Each light switch has three push-in terminals, and this spring does the clamping in them, so 600,000 are needed a year. It works inside a brass arch 12 mm wide, with faces 10.4 mm apart and a roof 16.2 mm above the housing's floor, its inner corners rounded to 1 mm. Two solid wires of 1.4 to 1.8 mm diameter, 8.2 mm between centres, rise from the floor along one face; each must be gripped on its own, whatever the size of the other, and hold against a 50 N pull. To free them, a key with a round nose 4 mm wide rises between the wires by 4.9 mm, led by a fin 1 mm thick that must pass through the spring, and the spring has to push this key back.

A V-shaped leaf suits the space: its back leg lies on one face of the arch, and its free end bites the wire against the other. The end points away from the entry, so a pull on the wire digs it in.

It is stamped from spring-hard stainless strip, 0.46 mm thick and 11.6 mm wide. Strip this hard cracks in a tight bend, so the loop has an inner radius of 1.9 mm, four thicknesses. The biting edges stay as cut, because they must be sharp.

A slit 1.3 mm wide makes two tongues of 5.15 mm, one for each wire, and lets the fin through. It runs round the loop and well up the back leg, so the tongues move separately.

The clamping leg leans 20°, and its toe 62°, steep enough to push the key back. When free, the toe reaches 0.4 mm past the brass, which is its preload. That alone presses with only about 4 N; with a 1.4 mm wire in, I estimate 15.8 N a tongue; that and the pull are to be tested.

The part in CadQuery (millimetres):

```python
"""Terminal spring. A V about the centre of its loop, which lies 2.36 above the housing's floor; its biting edges are drawn 0.4 into the arch's brass, which is their preload."""

import math

import cadquery as cq

STRIP_T = 0.76
BEND_R = 1
ARCH_SPAN = 10.4
ARCH_H = 17
LEAF_T = 0.46
LEAF_W = 11.6
LEAF_R = 1.9
LEAF_L = 5.9
LEAF_ANGLE = 20
TOE_L = 3.8
TOE_ANGLE = 62
SLIT_W, SLIT_END = 1.3, 9
LOOP_R = LEAF_R + LEAF_T
LEAF_BACK = ARCH_H - STRIP_T - BEND_R - LOOP_R


def polar(r, angle, origin=(0, 0)):
    a = math.radians(angle)
    return origin[0] + r * math.cos(a), origin[1] + r * math.sin(a)


loop_end = LEAF_ANGLE - 180
# The toe is steep enough to push the key back
knee = polar(LEAF_L, 90 + LEAF_ANGLE, polar(LEAF_R + LOOP_R, loop_end))
knee_mid = (LEAF_ANGLE + TOE_ANGLE) / 2
toe_inner = polar(LEAF_R, TOE_ANGLE, knee)
toe_outer = polar(LOOP_R, TOE_ANGLE, knee)

leaf = (
    cq.Workplane("YZ")
    .moveTo(LOOP_R, LEAF_BACK)
    .lineTo(LOOP_R, 0)
    .threePointArc(polar(LOOP_R, loop_end / 2), polar(LOOP_R, loop_end))
    .lineTo(*polar(LEAF_R, LEAF_ANGLE, knee))
    .threePointArc(polar(LEAF_R, knee_mid, knee), toe_inner)
    .lineTo(*polar(TOE_L, 90 + TOE_ANGLE, toe_inner))
    .lineTo(*polar(TOE_L, 90 + TOE_ANGLE, toe_outer))
    .lineTo(*toe_outer)
    .threePointArc(polar(LOOP_R, knee_mid, knee), polar(LOOP_R, LEAF_ANGLE, knee))
    .lineTo(*polar(LEAF_R, loop_end))
    .threePointArc(polar(LEAF_R, loop_end / 2), (LEAF_R, 0))
    .lineTo(LEAF_R, LEAF_BACK)
    .close()
    .extrude(LEAF_W / 2, both=True)
)

# A slit gives each of the two wires a tongue of its own
slit = (
    cq.Workplane("XZ")
    .slot2D(2 * SLIT_END, SLIT_W, 90)
    .extrude(ARCH_SPAN, both=True)
)

result = leaf.cut(slit)
```
